- Takes the torque of a small servo motor to one of three wheels that sit in a row on a common axis.
- Datum: the motor's flange; depths run along its shaft.
- Motor shaft: 14 mm, shoulder at depth 3, end at 30, with a 5 mm key from 7 to 27.
- Own wheel: 34 teeth, module 1.5, 20°, 42 mm away, at depths 27 to 37.
- Wheels for other drives, with the same teeth and 54 mm across on that same axis, lie at depths 13 to 23 and 41 to 51.
- Way in: a 50 mm hole. Pocket round the teeth: radius 20 mm.
- 1.3 N m, reversing, up to 5,000 rpm, in fluid grease; little lash.
- 300 a year.

The centre distance gives the teeth: 2 x 42 / 1.5 = 56, less 34, leaves 22. The tips are 36 mm across, so the pinion passes the 50 mm hole on its motor and clears the pocket by 2 mm.

It has to reach over a strange wheel to find its own. The hub is therefore 24 mm, which passes that wheel with 42 - 27 - 12 = 3 mm to spare and still leaves 2.4 mm over the keyway's corners. On the way in the pinion's teeth overlap that wheel by 18 + 27 - 42 = 3 mm. It has the same teeth as the pinion's own wheel, so they slide through in mesh, once each wheel is turned to let them in. The toothed end hangs 7 mm past the shaft's end and stops 4 mm short of the third wheel.

Strength is no issue: 1.3 N m at 16.5 mm is 79 N, about 15 MPa at the tooth root. Wear would open the lash, so I take 16MnCr5, hobbed and case-hardened, with the bore ground afterwards. Teeth are 0.06 mm thin for running play. An M5 set screw near the motor, a quarter turn from the key, holds it along the shaft.

The part in CadQuery (millimetres):

```python
"""Bend pinion."""

import math
import cadquery as cq

SHAFT, KEY = 14, 5  # the motor's shaft and key
SHAFT_COLLAR = 3  # flange to the shaft's shoulder
LEDGE_X = 100
BULKHEAD_T, CASE_FLANGE = 12, 13
PRESSURE, BACKLASH = math.radians(20), 0.06  # each gear's teeth are this much thinner
KEY_RISE = 2.3  # DIN 6885: the keyway's height above the bore
GRUB, GRUB_Z = 5, -8  # a pinion's set screw: thread and length, place
WRIST_MODULE, WRIST_TEETH, WRIST_FACE = 1.5, 22, 10
BULKHEAD_X = LEDGE_X - CASE_FLANGE - BULKHEAD_T
WHEEL_X = 102
HUB = 24
CHAMFER = 0.5


def polar(radius, angle):
    return radius * math.cos(math.radians(angle)), radius * math.sin(math.radians(angle))


def involute(angle):
    return math.tan(angle) - angle


def half_tooth(module, pitch_radius, radius):
    """Half the angle of a tooth at a radius, in degrees."""
    roll = math.acos(min(pitch_radius * math.cos(PRESSURE) / radius, 1))
    return math.degrees((math.pi * module / 2 - BACKLASH) / (2 * pitch_radius) + involute(PRESSURE) - involute(roll))


def tooth_gap(module, teeth, low, high):
    pitch = module * teeth / 2
    root, tip = pitch - 1.25 * module, pitch + 1.1 * module
    foot = pitch * math.cos(PRESSURE)
    radii = [foot + (tip - foot) * t for t in (0, 0.15, 0.4, 0.7, 1)]
    left, right = [
        [polar(r, side * (180 / teeth - half_tooth(module, pitch, r))) for r in (root, *radii)]
        for side in (1, -1)
    ]
    return (
        cq.Workplane("XY", origin=(0, 0, low))
        .moveTo(*right[0])
        .lineTo(*right[1])
        .spline(right[2:], includeCurrent=True)
        .threePointArc((tip, 0), left[-1])
        .spline(left[-2:0:-1], includeCurrent=True)
        .lineTo(*left[0])
        .threePointArc((root, 0), right[0])
        .close()
        .extrude(high - low)
    )


# It hangs under the motor's flange, against the shaft's shoulder.
reach = WHEEL_X - BULKHEAD_X
low, high = -reach - WRIST_FACE, -reach
tip = WRIST_MODULE * (WRIST_TEETH / 2 + 1)

blank = (
    cq.Workplane("XY", origin=(0, 0, low))
    .circle(tip)
    .extrude(WRIST_FACE)
    .faces(">Z")
    .edges()
    .chamfer(CHAMFER)
    .faces(">Z")
    .workplane()
    .circle(HUB / 2)
    .extrude(reach - SHAFT_COLLAR)
    .faces(">Z")
    .workplane()
    .hole(SHAFT)
    .faces("<Z or >Z")
    .edges()
    .chamfer(CHAMFER)
)

set_screw = cq.Workplane("XZ", origin=(0, 0, GRUB_Z)).circle(GRUB / 2).extrude(-HUB)

gap = tooth_gap(WRIST_MODULE, WRIST_TEETH, low, high).val()
gaps = (
    cq.Workplane("XY")
    .polarArray(0, 180 / WRIST_TEETH, 360, WRIST_TEETH)
    .eachpoint(lambda loc: gap.moved(loc))
)

keyway = cq.Workplane("XY").box(SHAFT / 2 + KEY_RISE, KEY, 200, centered=(False, True, True))

result = blank.cut(set_screw).cut(gaps).cut(keyway)
```
